This part carries the gear of a pipette's tip ejector and pushes a ring 7 mm down with up to 90 N. Heights are from the gear's axis at rest, depths forward from the handle's axis, sides as seen from the front: the gear has a 4.84 mm bore and is 4 mm thick, under a roof at depth 13.3; the arm slides between a wall at depth 6.2 and a cover at 9.2, a rail 4.8 mm left and a moving rack 2.6 mm right, which also crosses above the arm at 10.5 and comes down 14 mm in the stroke; the ring's flat top, 15.2 to 19.7 mm across, lies at −54. On the way down it passes a round latch, 14 mm across with a 14.4 mm flange whose top is at −47, and a 4 mm return spring, centred at depth 11.1 in a 4.3 mm tunnel, must push it up from −9.5; 20,000 a year.

A flat acetal bar, 7.1 mm wide and 2.6 mm thick, fills the guideway with 0.1 to 0.2 mm of play and slides there with low friction.

The gear's pin is moulded on it, 4.6 mm across and 4.2 mm long. With 90 N at the gear's middle, 2.1 mm out, it bends with 90 × 2.1 / 9.6 = 20 MPa, so it needs no steel pin.

The foot is hollowed to a radius of 7.5 mm so that it passes the latch. The hollow is 14.5 mm high, which still leaves 0.5 mm above the latch's flange at the end of the stroke. About 12.5 mm² of foot stays on the ring, or 7.2 MPa.

A lug 3.8 mm wide and 2 mm thick stands out over the spring and runs in its tunnel. All these features face front or back, so the mould needs no slides.

CAD program (build123d, mm):

```python
"""Ejector arm. Heights (z) are measured from the end of the pipette's tip: the gear's axis at rest is at z = 215. The front is at -y."""

from build123d import *

PLAY = 0.2
RING_TOP = 161
SOCKET_Z = 168
LATCH_R = 7
THUMB_TRAVEL = 14
SLEEVE_TRAVEL = THUMB_TRAVEL / 2
PINION_Z = 215
PIN_D = 4.6
ARM_BACK, ARM_FRONT, GEAR_FRONT, ARM_RIGHT = -6.4, -9, -13.2, 2.4
RAIL_X = -4.8
ARM_SPRING_Z, ARM_SPRING_D, ARM_SPRING_L = 190.5, 4, 15
BASE = (Align.CENTER, Align.CENTER, Align.MIN)
TOP = (Align.CENTER, Align.CENTER, Align.MAX)


def front_plane(y):
    """Seen from the front at this y; its normal points to the front."""
    return Plane.XZ.offset(-y)


# Carries the pinion, rests on its spring by a lug and pushes the colour ring
with BuildPart() as arm:
    with BuildSketch(front_plane(ARM_BACK)), Locations((RAIL_X + 0.1, RING_TOP)):
        Rectangle(ARM_RIGHT - RAIL_X - 0.1, PINION_Z + 3 - RING_TOP, align=Align.MIN)
    extrude(amount=ARM_BACK - ARM_FRONT)
    with Locations((0, 0, SOCKET_Z + SLEEVE_TRAVEL + 0.5)):
        Cylinder(LATCH_R + 0.5, 20, align=TOP, mode=Mode.SUBTRACT)  # the foot passes the latch
    with Locations(front_plane(ARM_FRONT)):
        with Locations((0, ARM_SPRING_Z + ARM_SPRING_L + 1)):
            Box(ARM_SPRING_D - PLAY, 2, ARM_SPRING_D, align=BASE)
        with Locations((0, PINION_Z)):
            Cylinder(PIN_D / 2, ARM_FRONT - GEAR_FRONT, align=BASE)

result = arm.part
```
